- Job: keep the two ball bearings of a guided vehicle's drive wheel apart on their rotating hub.
- Bearings: 6008, bore 40 mm, inner rings about 50 mm over their outside. From the inner bearing's facing side as datum, the other bearing starts at 40 mm.
- Hub: 40 mm k6 at the bearings, 39.6 mm between them. It is pressed through both inner rings, with this part already in place.
- Around it: a stationary bore of 61 mm.
- It turns with the inner rings and must touch neither outer rings nor seals.
- Load: axial, up to 0.5 kN when the wheel slips sideways, and the press force at assembly.
- 120 a year.

The part is a plain ring between two inner rings, so its length is given: 40 mm. It is turned from C45 tube, parted off and faced, because the two end faces are what set the bearings.

The bore is 40.2 mm. The hub's inner 40 mm seat must pass through it on its way to the far bearing, and a tighter bore would grip it.

The outside is 47 mm. That stays inside the 50 mm of the inner rings, so the ring keeps off the seals, and it leaves 7 mm all round to the fixed bore. The section is π/4 × (47² − 40.2²) = 466 mm², so 0.5 kN makes about 1 MPa. The wall of 3.4 mm is there for square faces and handling, not for strength.

The part in FreeCAD (millimetres):

```python
"""Hub spacer."""

import FreeCAD as App
import Part
from FreeCAD import Vector

HUB_BEARING_X = (10, 65)
HUB_BEARING_W = 15

HUB_GAP = (HUB_BEARING_X[0] + HUB_BEARING_W, HUB_BEARING_X[1])  # between the two bearings
HUB_SPACER = (40.2, 47, HUB_GAP[1] - HUB_GAP[0])


def make_ring(bore, d, h):
    return Part.makeCylinder(d / 2, h).cut(Part.makeCylinder(bore / 2, h))


result = make_ring(*HUB_SPACER)
Part.show(result)
```
